An air cylinder opens and closes each jaw of a bag gripper through a lever on the jaw's shaft.

Take the shaft's axis and the plane of the cylinder's rod as datum. The shaft is ground to 19.01 mm in diameter. The rod's eye is held by a shoulder screw, 16 mm in diameter with an M12 thread 18 mm long, 66 mm from the shaft. The screw's shoulder ends 12.5 mm beside the rod's plane, and a bearing's foot begins 36 mm beside it; the lever goes between.

What it must do:
- pass 160 N m to the shaft in an emergency stop, in either direction, without slip or play;
- swing through 45° with every bag;
- stand dust and damp.

Two go into each gripper, 400 a year.

160 N m at the lever's effective arm of about 65 mm is 2.5 kN at the eye. A clamp or grub screw could creep on so thin a shaft, so a solid 6 mm pin goes right through hub and shaft. Its two sections each carry 160 / 0.019 = 8.4 kN, or 300 MPa, which calls for a hardened pin. Its hole is reamed 0.02 mm under size for a press fit, and is finished through hub and shaft together at assembly, since two holes reamed apart wouldn't line up closely enough for the pin.

The lever is milled from C45 flat bar, 19 mm thick. It fills the space from 12.5 to 31.5 mm and stays 4.5 mm off the bearing's foot. The hub has a radius of 19 mm, which leaves 9.5 mm of wall round the shaft; the far end's radius is 14 mm. Straight flanks join them.

The M12 thread goes right through, so the screw has its full 18 mm of hold. The lever is zinc plated, with the fits masked.

The model, in FreeCAD:

```python
"""Jaw lever. Z is the shaft's axis and Y points to the rod's eye; z = 0 is the face toward the bearing, 31.5 mm beside the rod's plane, and z = 19 the face that the screw's shoulder meets."""

import math
import FreeCAD as App
import Part
from FreeCAD import Vector

PRESS = 0.02
JAW_SHAFT = 19.05  # the bore for the shaft, which is ground 0.04 smaller so that the lever slides on
LEVER = 66
LEVER_T = 19
CROSS_PIN = 6
LEVER_HUB = 19


def lever_outline():
    end = 14
    s = (LEVER_HUB - end) / LEVER
    c = math.sqrt(1 - s * s)
    hub_right = Vector(LEVER_HUB * c, LEVER_HUB * s, 0)
    hub_left = Vector(-LEVER_HUB * c, LEVER_HUB * s, 0)
    end_right = Vector(end * c, LEVER + end * s, 0)
    end_left = Vector(-end * c, LEVER + end * s, 0)
    edges = [
        Part.Arc(hub_left, Vector(0, -LEVER_HUB, 0), hub_right).toShape(),
        Part.LineSegment(hub_right, end_right).toShape(),
        Part.Arc(end_right, Vector(0, LEVER + end, 0), end_left).toShape(),
        Part.LineSegment(end_left, hub_left).toShape(),
    ]
    return Part.Face(Part.Wire(edges))


face = lever_outline()
thick = LEVER_T

shaft = Part.makeCylinder(JAW_SHAFT / 2, thick + 2, Vector(0, 0, -1))
rod_end_screw = Part.makeCylinder(12 / 2, thick + 2, Vector(0, LEVER, -1))
cross_pin = Part.makeCylinder((CROSS_PIN - PRESS) / 2, 2 * LEVER_HUB + 2, Vector(-LEVER_HUB - 1, 0, thick / 2), Vector(1, 0, 0))

piece = face.extrude(Vector(0, 0, thick))
for tool in (shaft, rod_end_screw, cross_pin):
    piece = piece.cut(tool)

result = piece
Part.show(result)
```
